Between a rack box's side wall and a drawer slide there is a gap of 5.8 mm, which this part must hold under sideways blows of up to 1,050 N on one piece. An M4 screw passes through wall, part and slide; take its axis as datum. The slide's channel is 27 high, centred on the screw, and its upper leg stands 7.2 out from its back. On the same wall, a flange ends 4.1 below the screw and thread collars start 18 above it. The drawer's side is 15.8 from the wall; near its front it carries a bracket 2 thick, which stands beside the foremost part when the drawer is shut. At assembly the part has to stay on the slide by itself while the wall is lowered past it. Each box uses six, so 18,000 are needed a year, for dry rooms at -10 to 60 °C.

At 18,000 a year a moulding is cheap, and glass-filled nylon (PA6-GF30) is stiff enough to act as a spacer. The block is 36 long and 5.8 thick behind the slide. It reaches 3.8 below the screw, 0.3 clear of the flange, and 15.4 above it.

Along the top runs a lip that reaches 6.5 over the channel's upper leg. It lets the block hang on the slide before the screw is in, and it ends 3.5 short of the drawer's side and 1.5 short of the bracket.

A solid block would sink as it cools, so it is cored from the back, leaving walls of 1.8 and a boss round the 4.5 screw hole. About 250 mm² still bears on the wall: 1,050 N gives 4.2 MPa. Sides, pockets and hole have draft, and the part comes off a plain two-part mould.

The model, in CadQuery:

```python
"""Guide. Lies on its back, the screw at the origin; its lip hangs on the channel."""

from math import radians, tan
import cadquery as cq

SHELL_T = 1.2
M4_CLEAR = 4.5
SHELL_W = 438
BASE_W = SHELL_W - 2 * SHELL_T
SLIDE_H = 27
SLIDE_W = 10
GUIDE_L, GUIDE_W, GUIDE_WALL = 36, 12.3, 1.8
GUIDE_LOW, GUIDE_HIGH = 3.8, 15.4  # below and above the screw; as high as the slide needs
DRAWER_W = 404
DRAFT, PIN_DRAFT, SHUT_OFF, ROOT_R = 1, 0.6, 3, 0.8


def tapered(w, d, h, angle=SHUT_OFF, corner_r=0):
    """Block on a base of w x d that narrows toward h."""
    plan = cq.Sketch().rect(w, d)
    if corner_r:
        plan = plan.vertices().fillet(corner_r).reset()
    return cq.Workplane("XY").placeSketch(plan).extrude(h, taper=angle)


def core_pin(d, h):
    """Round pin of d at its base that widens toward h."""
    return cq.Workplane(obj=cq.Solid.makeCone(d / 2, d / 2 + h * tan(radians(PIN_DRAFT)), h))


high, thick, boss = GUIDE_LOW + GUIDE_HIGH, (BASE_W - DRAWER_W) / 2 - SLIDE_W, M4_CLEAR + 2 * GUIDE_WALL
guide = tapered(high, GUIDE_L, GUIDE_W, DRAFT / 2).translate((GUIDE_HIGH - high / 2, 0, 0))
guide = guide.cut(
    tapered(high, 2 * GUIDE_L, GUIDE_W, -DRAFT / 2).translate((SLIDE_H / 2 - high / 2, 0, thick))
)

# cored from the back
deep, wide, top = thick - GUIDE_WALL, (GUIDE_L - boss) / 2 - GUIDE_WALL, GUIDE_HIGH - GUIDE_WALL
pocket = tapered(high - 2 * GUIDE_WALL, wide, deep, DRAFT, ROOT_R)
for y in (-(boss + wide) / 2, (boss + wide) / 2):
    guide = guide.cut(pocket.translate((GUIDE_HIGH - high / 2, y, 0)))
guide = guide.cut(
    tapered(top - boss / 2, M4_CLEAR, deep, DRAFT, ROOT_R).translate(((top + boss / 2) / 2, 0, 0))
)
guide = guide.cut(
    core_pin(M4_CLEAR, thick).rotate((0, 0, 0), (1, 0, 0), 180).translate((0, 0, thick))
)

result = guide
```
